When a syringe pump draws, it pulls a stock 50 ml barrel down with up to 75 N, and this part must catch the barrel's finger flange from below while the syringe can still be slid in from the front. Measured from the syringe's vertical axis, the barrel is 31 mm outside and 28 mm inside; its flange is 46 mm wide and 33 mm deep, and its underside lies 13 mm below a flat steel underside that starts about 27 mm behind the axis. Two M3 threads run upwards there, 32 mm behind the axis and 4 mm to each side, beginning 1.5 mm above that surface; two 10 mm rods move up and down 42 mm behind the axis and 8 mm to each side, the 28 mm piston must have free passage, and the plunger's holder rises to 36 mm below the surface. It is wiped with alcohol, and 320 are needed a year.

It hangs from the surface above and reaches forward under the rear half of the flange, so the front stays open for the syringe. I mill it from 303 in two set-ups; it cuts well and stands the alcohol.

The toe is 3.7 mm thick and leaves 0.3 mm under the flange, so a barrel slides in freely. A 0.8 mm chamfer on its front edge leads the flange on. A 28.4 mm bore lets the piston pass and still supports the barrel's wall. The toe is 30 mm wide and narrows to a 15 mm stem, which ends 1 mm before the rods.

If the whole pull acts at the toe's tip, 75 N × 11 mm on a section of 22.5 × 3.7 mm gives 16 MPa at the stem. The stem then pries on its rear edge, and each M3 screw sees about 280 N, or 56 MPa.

The model, in build123d:

```python
"""Flange rest. It hangs under the overhang; its toe lies under the rear half of the barrel's flange, and lets the plunger pass.

It is drawn about the syringe's axis, with +Y to the rear and z = 0 at its underside, 17 mm below the surface that it hangs from.
The constants that end in _Y and _Z are places in the whole machine."""

from build123d import *

SOFFIT_Z = 192
SYRINGE_Y = -60
BARREL_Z = 179
REST_W, REST_STEM_W, REST_BORE, REST_PLAY, REST_LEAD = 30, 15, 28.4, 0.3, 0.8
REST_Z, REST_TOE_Y, REST_STEM_Y = 175, -54, (-43, -24)
REST_H, REST_TOE_T = SOFFIT_Z - REST_Z, BARREL_Z - REST_PLAY - REST_Z
REST_SCREW_X = 4
REST_SCREW_Y = -28
CLEAR = {3: 3.4, 4: 4.5, 5: 5.5, 6: 6.6}
BELOW = Rot(180, 0, 0)
HANGS = (Align.CENTER, Align.CENTER, Align.MAX)


def pair(x, y, z):
    return [(-x, y, z), (x, y, z)]


def holes(side, points, d, depth, lead=0.0):
    """Holes from the given side, with a lead-in or countersink of that width."""
    with Locations(*[Pos(*p) * side for p in points]):
        Cylinder(d / 2, depth, align=HANGS, mode=Mode.SUBTRACT)
        if lead:
            Cone(d / 2, d / 2 + lead, lead, align=HANGS, mode=Mode.SUBTRACT)


def outline(corners, plane=Plane.XY):
    """A face through corners (u, v) or (u, v, radius)."""
    with BuildSketch(plane) as sketch:
        with BuildLine():
            Polyline(*[c[:2] for c in corners], close=True)
        make_face()
        for u, v, radius in (c for c in corners if len(c) > 2):
            fillet(sketch.vertices().sort_by_distance((u, v, 0))[0], radius)
    return sketch.sketch


def rest_plans():
    """Plans of the rest's stem and of its toe, about the syringe's axis."""
    w, s, tip, (front, rear) = REST_W / 2, REST_STEM_W / 2, REST_TOE_Y - SYRINGE_Y, (y - SYRINGE_Y for y in REST_STEM_Y)
    stem = [(-s, rear, 1), (-s, front, 1), (s, front, 1), (s, rear, 1)]
    half = [(w, tip), (w, front - 4, 3), (s, front + 4, 6), (s, rear, 1)]
    return stem, [*half, *[(-x, *more) for x, *more in half[::-1]]]


(stem, toe), tip = rest_plans(), REST_TOE_Y - SYRINGE_Y
with BuildPart() as rest:
    extrude(outline(toe), amount=REST_TOE_T, dir=(0, 0, 1))
    extrude(outline([(tip, REST_TOE_T - REST_LEAD), (tip + REST_LEAD, REST_TOE_T), (tip, REST_TOE_T)], Plane.YZ), amount=REST_W / 2, both=True, mode=Mode.SUBTRACT)
    extrude(outline(stem), amount=REST_H, dir=(0, 0, 1))
    holes(BELOW, [(0, 0, 0)], REST_BORE, REST_TOE_T)
    holes(BELOW, pair(REST_SCREW_X, REST_SCREW_Y - SYRINGE_Y, 0), CLEAR[3], REST_H)

result = rest.part
```
